Datum: middle of the servo's underside, x toward the lead, z up; mm.
- Job: middle of a steering servo's case, with motor and position sensor below and gears above.
- Covers, 34 × 17.5, R2, meet it at z 9 and 19.5. Four 1.7 screws pass at (±14.9, ±6.65).
- Motor: 10 (x) × 12, front at z 17.2, x −8.66; boss 4 across; pinion 3.24 across, shaft to z 19.7.
- Sensor: 9.5 square, z 10.7 to 15.7, x 8.2; mustn't turn, must follow its shaft's play.
- Pins: 1.5 at x −1.13, foot z 13.9; 1.0 at x −8.96, foot z 21.9.
- First gear on the thick pin: 13 across, from z 18.45; hub 3, down to z 17.
- Second gear: 12.7 across, from z 19.7; cup of 6.5 bore round the thin pin's support; bears at z 23.4.
- Output spigot: 3.8, z 18.15 to 21.15, x 8.2. Its lug (radius 3.6 to 5.8, ±15°, foot z 18.75) stops at ±52° under 0.4 N m.
- Lead's grommet: 6.6 × 3, x 17, z 9.
- 100,000 a year.

Almost everything here is a position relative to something else, so one ABS moulding should hold it all. A deck 1 mm thick, z 17.2 to 18.2, parts motor from gears.

Ribs grip the motor over its top 3 mm, 0.08 tight, and flare below that to lead it in. The sensor hangs between four leaves, 5 wide and 1 thick, whose pads press in by 0.12. With 5.5 mm of free length and a root 1.13 thick, each gives about 3 N: enough against turning, soft enough to follow the shaft. The pads are undercuts, so blades behind the leaves draw first and let them bend off the core.

The thin pin stands almost over the motor's shaft. A hollow turret, 6 across, covers the pinion, carries the pin and opens toward the first gear.

The output runs in a 3.9 bore in a raised boss. At the stops, 0.4 N m at 4.7 mm radius is 85 N. The lug overlaps each rib by 2.2 × 1.95 mm, so the ABS sees 20 MPa.

The model, in CadQuery:

```python
"""Middle case."""

import math
import cadquery as cq

DRAFT = 0.6  # least draft of a moulded wall
INNER_R = 0.35  # inside corners of the mouldings
LEAD_IN = 0.3  # chamfer of bores and spigots
CASE_L = 34
CASE_W = 17.5
CASE_R = 2
LOWER_SEAM, UPPER_SEAM = 9, 19.5
FLOOR = 1.0
MIDDLE_WALL = 1.5
TOP_WALL = 1.1
RIM_STEP, RIM_DEPTH, RIM_PLAY = 0.7, 0.6, 0.1  # stepped rims
SCREW_INSET = 2.1
SCREW_X, SCREW_Y = CASE_L / 2 - SCREW_INSET, CASE_W / 2 - SCREW_INSET
SCREWS = [(i * SCREW_X, j * SCREW_Y) for i in (-1, 1) for j in (-1, 1)]
POST_R, TOP_POST_R = 2.0, 1.7  # corner posts
CASE_SCREW_HOLE = 2.0
DECK_UNDER, DECK_TOP, LIP_W, RIB = 17.2, 18.2, 0.95, 1.1
STAGES = [(0.3, 8, 42), (0.3, 11, 41), (0.4, 8, 31), (0.6, 8, 23)]
FORMS = [(20, 0.4), (20, 0.3), (25, 0.2), (25, 0.2)]  # pressure angle and the pinion's shift: stout teeth in the slow stages
OPENING = 0.03  # of each centre distance; with the backlash, a mesh may close by 0.075 before it binds
CENTRES = [module * (pinion + wheel) / 2 + OPENING for module, pinion, wheel in STAGES]
OUTPUT_X = 8.2
CENTRE_X = OUTPUT_X - CENTRES[3]
TURRET_X = CENTRE_X - CENTRES[1]
MOTOR_X = CENTRE_X - CENTRES[0]
CENTRE_PIN_D = 1.5
CENTRE_PIN_Z = 13.9
TURRET_PIN_D = 1
TURRET_PIN_Z = 21.9
FINE_LEAD_IN = 0.2
END_PLAY, THRUST_D = 0.18, 3.2  # the end play of each stack is shared among its faces
WHEEL_GAP = 0.45  # between wheels that overlap: more than their end play and tilt together
HUB_GAP = 0.3  # all round a hub that dips into the case and doesn't bear there
FIRST_Z, FIRST_FACE, FIRST_HUB_D, FIRST_HUB_L = 18.45, 0.8, 3, 1.45  # the hub reaches into the deck, so that the bore is long
SECOND_Z, SECOND_FACE = FIRST_Z + FIRST_FACE + WHEEL_GAP, 1.0
THIRD_Z = SECOND_Z + SECOND_FACE + WHEEL_GAP
OUTPUT_Z = THIRD_Z
DRUM_D = 8.3
TURRET_D, TURRET_TOP, TIP_GAP = 6.0, 23.4, 0.25
HUB_FLOOR = FIRST_Z - FIRST_HUB_L - END_PLAY / 3
DECK_SEATS = [((CENTRE_X, 0), CENTRE_PIN_D, HUB_FLOOR, CENTRE_PIN_Z), ((TURRET_X, 0), TURRET_PIN_D, TURRET_TOP, TURRET_PIN_Z)]
DECK_BOSS_D, DECK_BORE = 6.2, 3.9
LUG_HALF_ANGLE = 15
STOP_R, STOP_L, STOP_T, STOP_H = 5, 5.4, 2.4, 2.5
STOP_ANGLE = 52
MOTOR_D = 12
MOTOR_FLATS = 10
MOTOR_PRESS = 0.08
MOTOR_BOSS_PLAY = 0.04
MOTOR_BOSS_D = 4
MOTOR_SHAFT_L = 2.5
TURRET_ROOF = DECK_UNDER + MOTOR_SHAFT_L + 0.8  # clear of a long shaft with its end float
MOTOR_RIB_T, MOTOR_RIB_H, MOTOR_RIB_Y, MOTOR_GRIP = 1.25, 6, 2.3, 3
POT_W = 9.5
POT_H = 5
POT_BUSH_H = 1.2
POT_FLOAT, LEAF_W, LEAF_T, LEAF_CLEAR, LEAF_PINCH = 0.3, 5, 1.0, 0.12, 0.12
POT_Z = DECK_UNDER - POT_FLOAT - POT_BUSH_H
GROMMET_W = 6.6
GROMMET_H = 3


def drafted(sketch, z0, z1, angle=DRAFT):
    """Extrudes a sketch from z0 to z1, up or down, narrowing by the draft angle as it goes."""
    return cq.Workplane("XY", origin=(0, 0, z0)).placeSketch(sketch).extrude(z1 - z0, taper=angle)


def discs(d, *centres):
    """Circles about the given centres."""
    return cq.Sketch().push(centres).circle(d / 2)


def plate(length, width, at=(0, 0)):
    return cq.Sketch().push([at]).rect(length, width)


def corners(r):
    """The four corners of the case, each rounded about its screw."""
    side = 8
    return (
        cq.Sketch()
        .rarray(2 * (SCREW_X - r) + side, 2 * (SCREW_Y - r) + side, 2, 2)
        .rect(side, side)
        .reset()
        .vertices()
        .fillet(r)
    )


def case_outline(inset=0.0):
    """The case's outline, set in by a wall."""
    return cq.Sketch().rect(CASE_L - 2 * inset, CASE_W - 2 * inset).vertices().fillet(max(CASE_R - inset, 0.5))


def between_posts(inset, post_r, z0, z1):
    """A straight block of the case's outline, less its corner posts."""
    return drafted(case_outline(inset), z0, z1, 0).cut(drafted(corners(post_r), z0, z1, 0))


def room_outline(wall, post_r, r, z):
    """The hollow of a case part at a height, blended into its corner posts."""
    x, y = CASE_L / 2 - wall, CASE_W / 2 - wall
    px, py = SCREW_X - post_r, SCREW_Y - post_r
    points = [(x, -py), (x, py), (px, py), (px, y), (-px, y), (-px, py),
              (-x, py), (-x, -py), (-px, -py), (-px, -y), (px, -y), (px, -py)]
    wire = cq.Wire.makePolygon([cq.Vector(a, b, z) for a, b in points], close=True)
    wire = wire.fillet2D(post_r, [v for v in wire.Vertices() if abs(v.X) < px + 0.01 and abs(v.Y) < py + 0.01])
    return wire.fillet2D(r, [v for v in wire.Vertices() if abs(v.X) > x - 0.01 or abs(v.Y) > y - 0.01])


def lead_in(d, at, z, way):
    """The chamfer at the mouth of a bore that runs from z up (way 1) or down (way -1)."""
    size = FINE_LEAD_IN
    return cq.Workplane(obj=cq.Solid.makeCone(d / 2 + size, d / 2 - 0.1, size + 0.1, cq.Vector(*at, z), cq.Vector(0, 0, way)))


def tip_radius(module, teeth, shift):
    return module * (teeth / 2 + 1 + shift)


def wheel_tip(stage):
    module, _, teeth = STAGES[stage]
    return tip_radius(module, teeth, -FORMS[stage][1])


def two_flats(d, across, grow, at, z0, z1, angle=0):
    """A round with a flat on each side in x."""
    barrel = drafted(discs(d + 2 * grow, at), z0, z1, angle)
    return barrel.intersect(drafted(plate(across + 2 * grow, 2 * d, at), z0, z1, angle))


spigot = LOWER_SEAM - RIM_DEPTH
lip = TOP_WALL + RIM_PLAY
centre, turret, motor, output = (CENTRE_X, 0), (TURRET_X, 0), (MOTOR_X, 0), (OUTPUT_X, 0)
case = drafted(case_outline(), LOWER_SEAM, UPPER_SEAM)

# Stepped rims, room and gear well
case = case.union(drafted(case_outline(RIM_STEP + RIM_PLAY), LOWER_SEAM, spigot, 0))
case = case.union(between_posts(lip, TOP_POST_R + 0.1, UPPER_SEAM, UPPER_SEAM + RIM_DEPTH))
shrink = (DECK_UNDER - spigot) * math.tan(math.radians(DRAFT))
room = cq.Solid.makeLoft(
    [
        room_outline(MIDDLE_WALL, POST_R, INNER_R + 0.1, spigot),
        room_outline(MIDDLE_WALL + shrink, POST_R + shrink, INNER_R + 0.1 - shrink, DECK_UNDER),
    ],
    True,
)
case = case.cut(cq.Workplane(obj=room).faces(">Z").edges().fillet(INNER_R))
case = case.cut(between_posts(lip + LIP_W, TOP_POST_R + 0.1, UPPER_SEAM + RIM_DEPTH, UPPER_SEAM))
case = case.cut(between_posts(lip + LIP_W, POST_R, UPPER_SEAM, DECK_TOP))
case = case.cut(drafted(discs(CASE_SCREW_HOLE + 0.1, *SCREWS), UPPER_SEAM, spigot))

# Partition and ribs that the motor is pressed between
inside = CASE_W - 2 * RIM_STEP - 1
rib_foot = DECK_UNDER - MOTOR_RIB_H
case = case.union(drafted(plate(MOTOR_RIB_T + 0.3, inside, at=(MOTOR_X + (MOTOR_FLATS + MOTOR_RIB_T) / 2, 0)), DECK_UNDER, rib_foot))
case = case.union(drafted(plate(MOTOR_RIB_T, inside, at=motor), DECK_UNDER, rib_foot))
for y in (-MOTOR_RIB_Y, MOTOR_RIB_Y):
    case = case.union(drafted(plate(3, MOTOR_RIB_T, at=(MOTOR_X - MOTOR_FLATS / 2 - 1, y)), DECK_UNDER, rib_foot))
mouth = math.degrees(math.atan(LEAD_IN / (MOTOR_RIB_H - MOTOR_GRIP)))
case = case.union(drafted(discs(FIRST_HUB_D + 2 * RIB, centre), DECK_UNDER, HUB_FLOOR - FLOOR))
case = case.union(drafted(discs(THRUST_D + 0.3, centre), DECK_UNDER, CENTRE_PIN_Z - FLOOR))
case = case.cut(two_flats(MOTOR_D, MOTOR_FLATS, -MOTOR_PRESS / 2, motor, DECK_UNDER - MOTOR_GRIP, DECK_UNDER))
case = case.cut(two_flats(MOTOR_D, MOTOR_FLATS, LEAD_IN - MOTOR_PRESS / 2, motor, rib_foot, DECK_UNDER - MOTOR_GRIP, mouth))

# Four leaves whose pads pinch the potentiometer
face, pad, tip = POT_W / 2 + LEAF_CLEAR, POT_W / 2 - LEAF_PINCH, POT_Z - POT_H + 0.2
lean = (DECK_UNDER - tip) * math.tan(math.radians(DRAFT))
leaf = [(face - lean, DECK_UNDER), (face, tip + 1.8), (pad, tip + 1), (pad, tip + 0.6), (face + lean, tip), (face + LEAF_T, tip),
        (face + LEAF_T + lean, DECK_UNDER)]
for plane in ("XZ", "YZ"):
    for side in (-1, 1):
        case = case.union(
            cq.Workplane(plane, origin=(*output, 0))
            .polyline([(side * x, z) for x, z in leaf])
            .close()
            .extrude(LEAF_W / 2, both=True)
        )

# Turret over the motor's pinion
case = case.union(drafted(discs(TURRET_D, turret), DECK_TOP, TURRET_ROOF + RIB, 1))
case = case.union(drafted(discs(THRUST_D, turret), TURRET_ROOF + RIB, TURRET_TOP, 1))
case = case.cut(drafted(discs(MOTOR_BOSS_D + MOTOR_BOSS_PLAY, motor), DECK_UNDER, TURRET_ROOF, 0))

# Lower bearing of the output gear, and its two stops
case = case.union(drafted(discs(DECK_BOSS_D, output), DECK_TOP, OUTPUT_Z - END_PLAY / 2))
for side in (-1, 1):
    stop = (
        drafted(plate(STOP_L, STOP_T, at=(STOP_R, side * STOP_T / 2)), DECK_TOP, DECK_TOP + STOP_H)
        .rotate((0, 0, 0), (0, 0, 1), side * (STOP_ANGLE + LUG_HALF_ANGLE))
        .translate((*output, 0))
        .intersect(drafted(case_outline(lip + RIM_PLAY), DECK_TOP, DECK_TOP + STOP_H))
    )
    case = case.union(stop)
case = case.cut(drafted(discs(DECK_BORE, output), OUTPUT_Z, DECK_UNDER))
case = case.cut(lead_in(DECK_BORE, output, OUTPUT_Z - END_PLAY / 2, -1))
case = case.cut(lead_in(MOTOR_BOSS_D + MOTOR_BOSS_PLAY, motor, DECK_UNDER, 1))

# Room for the first gear, which opens the turret toward it, and for its hub; a gap in the lip for the second; seats of the pins
case = case.cut(drafted(discs(2 * (wheel_tip(0) + TIP_GAP), centre), TURRET_TOP, DECK_TOP))
case = case.cut(drafted(discs(FIRST_HUB_D + 2 * HUB_GAP, centre), DECK_TOP, HUB_FLOOR, 0))
case = case.cut(
    drafted(plate(2 * (lip + LIP_W) + 1, 2 * (SCREW_Y - TOP_POST_R) - 2, at=(-CASE_L / 2, 0)), UPPER_SEAM, UPPER_SEAM + RIM_DEPTH, 0)
)
second_room = discs(2 * (wheel_tip(1) + TIP_GAP), turret).circle(DRUM_D / 2, mode="s")
case = case.cut(drafted(second_room, UPPER_SEAM + RIM_DEPTH, SECOND_Z - WHEEL_GAP, 0))
for at, d, top, floor in DECK_SEATS:
    case = case.cut(drafted(discs(d, at), top, floor, 0)).cut(lead_in(d, at, top, -1))

# Upper half of the grommet's notch
case = case.cut(drafted(plate(3 * MIDDLE_WALL, GROMMET_W, at=(CASE_L / 2, 0)), spigot, LOWER_SEAM + GROMMET_H / 2, 0))

result = case
```
